Two equal discs form the front idler of a rubber track and straddle its guide horns, which are 40 mm wide and 20 high; the track can load each disc with 3 kN, in mud and grit. Measured outward from the wheel's middle plane, the disc sits on a 20 mm axle against a bearing's inner ring (27 mm across) whose face is at 22, and the axle carries an M16 × 1.5 thread from 33 to 50 for a nut 24 across flats and 16 high. The fixed bearing boss is 54 mm across and ends at 27 in a thin lip bored 46, a 62 mm cap, 3 thick, with four holes on a 48 mm circle closes the outer end, and the next wheel, 104 across, has its axis 193 mm away; 800 discs are needed a year.

The disc has to guide the horns, clamp to the axle and keep grit from the bearing. It is turned from an S235 slug, 128 mm across. At that size the horns reach in to a radius of 44, well clear of the boss at 27. The inner face lies at 24, which gives the horns 4 mm on each side.

A small 26 mm shoulder reaches in to 22 and presses only on the bearing's inner ring. Around it, a groove from 45 to 55 mm across and 4 deep takes the boss's lip with 0.5 mm on either side. Filled with grease, it is a labyrinth.

The nut sits in a 36 mm recess with room for a socket. A 20 mm bore right through would leave it too narrow a seat: the bore would open to 21 at its chamfer, and the nut's face may be only 22.5 across, which leaves 51 mm². A clamp of 30 kN, modest for M16, would press on it with 590 MPa, and S235 crushes under a nut at about 490, so the disc would work loose. The 20 mm bore therefore ends at 30 and goes on to the recess at 16.5, which the axle allows, as it is necked to 13.5 from 29 to 33. With the same chamfer the nut has 157 mm² and presses with 190 MPa. Four M5 threads hold the cap, and a 3 mm dish in the outer face lets it lie flush. Both edges of the rim are bevelled by 3 mm.

CAD program (CadQuery, mm):

```python
"""Idler disc."""

import cadquery as cq

EDGE = 0.5  # lead-in chamfer
PITCH = {3: 0.5, 4: 0.7, 5: 0.8, 6: 1, 8: 1.25, 10: 1.5, 12: 1.75, 16: 2}
B6004 = (20, 42, 12)
IDLER_D = 128
WHEEL_BOSS_W = 44
DISC_GROOVE = (45, 55, 4)
DISC_Z = (24, 54)
DISC_NUT = 33
NUT_SEAT = (16.5, 3)  # the step that the nut presses on: bore, thickness
DISC_FACE = 51
WHEEL_CAP_PCD = 48


def tapped(d, depth):
    """Blind threads, with the core hole two pitches deeper and the drill's point."""
    core, floor = round(d - PITCH[d], 1) / 2, depth + 2 * PITCH[d]
    return (
        cq.Workplane("XZ")
        .polyline([(0, 0), (d / 2, 0), (d / 2, -depth), (core, -depth), (core, -floor), (0, -floor - 0.6 * core)])
        .close()
        .revolve(360, (0, 0, 0), (0, 1, 0))
    )


def disc_blank(d):
    (inner, outer), bevel, rim = DISC_Z, 3, 8
    start, boss = WHEEL_BOSS_W / 2, 26 / 2
    bore, seat, recess = B6004[0] / 2, NUT_SEAT[0] / 2, 36 / 2
    seat_z = DISC_NUT - NUT_SEAT[1]
    outside = [
        (boss - EDGE, start),
        (boss, start + EDGE),
        (boss, inner),
        (d / 2 - bevel, inner),
        (d / 2, inner + bevel),
        (d / 2, outer - bevel),
        (d / 2 - bevel, outer),
    ]
    inside = [
        (bore + EDGE, start),
        (bore, start + EDGE),
        (bore, seat_z),
        (seat + EDGE, seat_z),
        (seat, seat_z + EDGE),
        (seat, DISC_NUT - EDGE),
        (seat + EDGE, DISC_NUT),
        (recess, DISC_NUT),
        (recess, DISC_FACE - EDGE),
        (recess + EDGE, DISC_FACE),
        (d / 2 - rim - bevel, DISC_FACE),
        (d / 2 - rim, outer),
    ]
    return (
        cq.Workplane("XZ")
        .polyline(outside + inside[::-1])
        .close()
        .revolve(360, (0, 0, 0), (0, 1, 0))
    )


def make_ring(bore, outside, width):
    return cq.Workplane("XY").circle(outside / 2).circle(bore / 2).extrude(width)


d = IDLER_D

thread = tapped(5, 9).val()
threads = (
    cq.Workplane("XY", origin=(0, 0, DISC_FACE))
    .polarArray(WHEEL_CAP_PCD / 2, 0, 360, 4)
    .eachpoint(lambda loc: thread.moved(loc), True)
)

disc = (
    disc_blank(d)
    .cut(make_ring(*DISC_GROOVE).translate((0, 0, DISC_Z[0])))
    .cut(threads.combine())
)

result = disc
```
